At the rear of a flying cargo vehicle's load floor, one cross member closes the floor frame and holds the front of the hood over the road engine. With its centre as datum, x across, y aft and z up, it is welded between two 6061 aluminium floor rails, 100 mm high with 3 mm walls, whose inner faces lie at x = ±540 and whose edges lie at z = ±50; the floor sheet is bonded on top at z = 50, and the hood's packer bears on its aft face at y = 25, held by four M5 screws that come from aft at x = ±150 and ±450, z = 0. It must bear the whole payload of 4,450 N spread along it, with engine heat behind, and one is needed a year.

Bending decides the section: 4,450 N × 1,080 mm / 8 = 601 N m. A 50 x 100 x 3 box in 6061-T6 has a section modulus of 22,400 mm³, so it sees 27 MPa and sags about 1 mm. That leaves plenty even beside the welds, where this alloy loses more than half its strength. Its full 100 mm depth meets the rails edge to edge, and its wall matches theirs, so both sides of the weld heat alike.

It is sawn square to 1,080 mm and drilled in a jig. A 3 mm wall is too thin for a good M5 thread, so four 7 mm holes in the aft wall take flush rivet nuts. They lie at mid-height, where bending stress is nil, and the other wall stays whole.

The model, in CadQuery:

```python
"""Firewall member. Here x starts at its end, which lies at x = -540 from the datum at its centre; y and z are the datum's."""

import cadquery as cq

RAIL = (50, 100, 3)
NUT_HOLE = {5: 7, 6: 9}
HALF_W = 590
w, h, wall = RAIL
INNER = HALF_W - w
HOOD_SCREWS = (-450, -150, 150, 450)

hood = 1

member = (
    cq.Workplane("YZ")
    .rect(w, h)
    .rect(w - 2 * wall, h - 2 * wall)
    .extrude(2 * INNER)
)

screw_holes = (
    cq.Workplane("XZ")
    .pushPoints([(INNER + x, 0) for x in HOOD_SCREWS])
    .circle(NUT_HOLE[5] / 2)
    .extrude(-hood * w)
)

result = member.cut(screw_holes)
```
